At the end of a spot welding gun's frame, one block holds the fixed electrode and feeds it current and water. Datum is the point where the electrode's upright axis leaves the block; x points away from the weld and z up.

The electrode's foot is 39.44 mm thick and 54 mm long. It must turn for alignment, then be locked, and seals on a 14 × 2.5 mm O-ring. A 6 mm inner tube brings its water; two M10×1 hose fittings connect at one side. Frame plates stand 70 mm apart and reach up to z −102, with M12 bolts at x −70 and 4, z −222 and −148, and 10 mm dowels at x −33, z −208 and −123. A copper bar meets the underside at z −243 with M10 bolts at x −48 and −20. The weld pushes with 4.5 kN along x, in rare peaks 9 kN, 110 mm above the datum. 1,500 a year.

The block fills the 70 mm between the plates and is milled from 6061-T6, which is light at the far end of the gun and conducts well. It is nickel plated.

A 2 mm slit splits the top 40 mm into two jaws, and two M10 screws close them on the electrode. Until then it can be turned into line. The lowest 14 mm of the 54 mm socket stays whole. Under load the socket sees about 6 × 617,000 / (39.5 × 54²) + 2 = 34 MPa.

The O-ring lies in a 2 mm seat at the socket's floor, squeezed by 0.5 mm. Below it a 12 mm chamber collects the returning water, and a 6 mm seat holds the feed tube. Their ports leave on one face, 11 and 36 mm below the floor.

The eight frame bolts each carry up to about 3.6 kN of shear at the rated push. Friction holds that; the dowels secure alignment at higher peaks.

The model, in CadQuery:

```python
"""Arm block. The origin is the middle of the gun's mounting flange; the brief's datum lies at x 1244, y 0, z 38."""

import math
import cadquery as cq

Y, Z = cq.Vector(0, 1, 0), cq.Vector(0, 0, 1)

PITCH = {10: 1.5, 12: 1.75}
PLATE_IN = 35
PLATE_OUT = 55
FIXED_X = 1244
ARM_BLOCK_TOP = 38
ARM_BLOCK_BOTTOM = -205
FIXED_SOCKET, FIXED_DEEP = 39.5, 54
SOCKET_LEAD = 0.8
ELECTRODE_BORE = 12
BAR_THICK = 10
SLIT_WIDE = 2
RETURN_PORT, FEED_PORT, TUBE_SEAT = 11, 36, 31  # below a socket's floor

ARM_BLOCK = [(1156, ARM_BLOCK_BOTTOM), (1286, ARM_BLOCK_BOTTOM), (1286, ARM_BLOCK_TOP), (1186, ARM_BLOCK_TOP), (1156, -90)]


def spin(points, at=(0, 0, 0)):
    """Sketches (radius, height) points and revolves them about Z."""
    return cq.Workplane("XZ", origin=at).polyline(points).close().revolve(360, (0, 0, 0), (0, 1, 0))


def placed(tool, points, way):
    """Copies of a tool with their mouths at the points, looking along way."""
    shape = tool.val()
    return [shape.moved(cq.Location(cq.Plane(origin=p, xDir=(1, 0, 0), normal=way))) for p in points]


def drilled(points, way, d, depth):
    tip = d / 2 * math.tan(math.radians(20))
    return placed(spin([(0, 0), (d / 2, 0), (d / 2, -depth), (0, -depth - tip)]), points, way)


def stepped(points, way, d, depth, pilot, pilot_depth):
    """Holes with the drill under a tap or reamer."""
    tip = pilot / 2 * math.tan(math.radians(20))
    profile = [(0, 0), (d / 2, 0), (d / 2, -depth), (pilot / 2, -depth), (pilot / 2, -pilot_depth), (0, -pilot_depth - tip)]
    return placed(spin(profile), points, way)


def tapped(points, way, d, depth, pitch=0):
    pitch = pitch or PITCH[d]
    return stepped(points, way, d, depth, round(d - pitch + 0.01, 1), depth + 2 * pitch)


def reamed(points, way, d, depth):
    return stepped(points, way, d, depth, d - 0.3, depth + 0.5)


block = (
    cq.Workplane("XZ", origin=(0, PLATE_IN, 0))
    .polyline(ARM_BLOCK).close()
    .extrude(2 * PLATE_IN)
    .edges("|Y").edges("<Z").fillet(4)
    .edges("|Y").edges(">Z").fillet(8)
    .edges("|Y").edges(cq.selectors.NearestToPointSelector((1156, 0, -90))).fillet(40)
)

# electrode socket
r = FIXED_SOCKET / 2
block = block.cut(spin(
    [(0, -FIXED_DEEP), (r, -FIXED_DEEP), (r, -SOCKET_LEAD), (r + SOCKET_LEAD, 0), (0, 0)],
    (FIXED_X, 0, ARM_BLOCK_TOP),
))

# return chamber, tube seat and O-ring seat
floor = ARM_BLOCK_TOP - FIXED_DEEP
for below, d, depth in [(0, ELECTRODE_BORE, 20), (20, 6, TUBE_SEAT - 20), (0, 19, 2)]:
    block = block.cut(
        cq.Workplane("XY", origin=(FIXED_X, 0, floor - below)).circle(d / 2).extrude(-depth)
    )

# water comes in by the lower port, goes up the inner tube and returns round it
ports = [(FIXED_X, PLATE_IN, floor - depth) for depth in (RETURN_PORT, FEED_PORT)]
holes = [
    *drilled([(FIXED_X, 0, floor - TUBE_SEAT)], Z, 5, FEED_PORT - TUBE_SEAT),  # feed way
    *drilled(ports, Y, 6, PLATE_IN + 3),  # waterways
    *tapped(ports, Y, 10, 9, 1),  # hose ports
]

# plate bolts
plate_depth = 40 - (PLATE_OUT - PLATE_IN) + math.ceil(2 * PITCH[12])
for s in (-1, 1):
    points = [(x, s * PLATE_IN, z) for x in (1174, 1248) for z in (-184, -110)]
    holes += tapped(points, Y * s, 12, plate_depth)

# bus bar bolts: each head lies on a disc spring and a thick washer
bus_grip = 4 + 2.5 + BAR_THICK
holes += tapped([(x, 0, ARM_BLOCK_BOTTOM) for x in (1196, 1224)], Z * -1, 10, 35 - bus_grip + math.ceil(2 * PITCH[10]))

# clamp bolts
clamp_grip = PLATE_IN + SLIT_WIDE / 2
clamp_points = [(FIXED_X + x, ARM_BLOCK_TOP - 14) for x in (-29, 29)]
holes += drilled([(x, PLATE_IN, z) for x, z in clamp_points], Y, 11, PLATE_IN)
holes += tapped([(x, PLATE_IN - clamp_grip, z) for x, z in clamp_points], Y, 10, 60 - clamp_grip + math.ceil(2 * PITCH[10]))

# dowels
for s in (1, -1):
    holes += reamed([(1211, s * PLATE_IN, z) for z in (-170, -85)], Y * s, 10, 30 / 2 + 1)

for hole in holes:
    block = block.cut(cq.Workplane(obj=hole))

# clamp slit
slit = cq.Workplane("XY", origin=(FIXED_X - 12, 0, ARM_BLOCK_TOP - 40)).rect(130, SLIT_WIDE).extrude(41)

result = block.cut(slit)
```
